The pillar of a polished brass counter scale ends in a flat face with a threaded hole. This part closes it and finishes the pillar's outline.

- Pillar top: Ø11 flat face, 514 mm above the counter.
- Hole: M5 × 0.8 on the axis. It opens after 8 mm into a slot where a rocker moves, and nothing may enter that slot.
- The scale may be up to 600 mm high.
- Staff will sometimes pick up the whole scale, 2.7 kg, by this part. It needs a shape that fingers can hold and no sharp point.
- Indoors, handled daily; 300 a year.

One turning in free-cutting brass C360 does everything here, polished to match the pillar.

The stud is M5 and 7 mm long, so it stops 1 mm short of the slot. Its thread is relieved under the shoulder, which lets the Ø9.6 seat close on the pillar's face, just inside the edge.

The body is 31 mm tall and brings the scale to 545 mm. A bead about 15 mm across gives the outline its width. Above it the body narrows to a neck of about 6.4 mm, then swells to an Ø11.2 knob with a domed top. Fingers close under that knob for lifting. The 27 N weight puts less than 1 MPa on the neck's 32 mm², so its size is a matter of looks.

The part in OpenSCAD (millimetres):

```openscad
// Top finial.

$fn = 96;

PITCH = [[1.6, 0.35], [2, 0.4], [3, 0.5], [4, 0.7], [5, 0.8], [8, 1.25]];  // ISO metric coarse
FINIAL_L = 31;
FINIAL_M = 5;
FINIAL_THREAD = 7;

// A threaded spigot under z = 0, with its chamfer and relief.
function spigot(d, length) =
    let (p = lookup(d, PITCH), root = d / 2 - 0.75 * p)
    [
        [0, -length],
        [root, -length],
        [d / 2, 0.75 * p - length],
        [d / 2, -2.5 * p],
        [root, -1.75 * p],
        [root, 0]
    ];

// Corners are [radius, z] or [radius, z, fillet].
TOP_FINIAL = [
    each spigot(FINIAL_M, FINIAL_THREAD),
    [4.8, 0],
    [3.8, 6, 6],
    [8, 11, 1.8],
    [5.3, 14.5, 2],
    [2.9, 20.5, 1.5],
    [5.6, 23, 4],
    [5.6, FINIAL_L, 5.4],
    [0, FINIAL_L]
];

function unit(v) = v / norm(v);

// Arc of radius r that rounds corner b between its neighbours a and c.
function fillet(a, b, c, r) =
    let (
        u = unit(a - b),
        v = unit(c - b),
        half = acos(u * v) / 2,
        centre = b + unit(u + v) * r / sin(half),
        start = b + u * r / tan(half) - centre,
        from = atan2(start[1], start[0]),
        sweep = (180 - 2 * half) * sign(cross(-u, v)),
        steps = ceil($fn * abs(sweep) / 360)
    )
    [for (i = [0 : steps]) centre + r * [cos(from + sweep * i / steps), sin(from + sweep * i / steps)]];

module outline(corners) {
    points = [for (c = corners) [c[0], c[1]]];
    polygon([
        for (i = [0 : len(corners) - 1])
            each len(corners[i]) > 2
                ? fillet(points[i - 1], points[i], points[i + 1], corners[i][2])
                : [points[i]]
    ]);
}

rotate_extrude()
    outline(TOP_FINIAL);
```
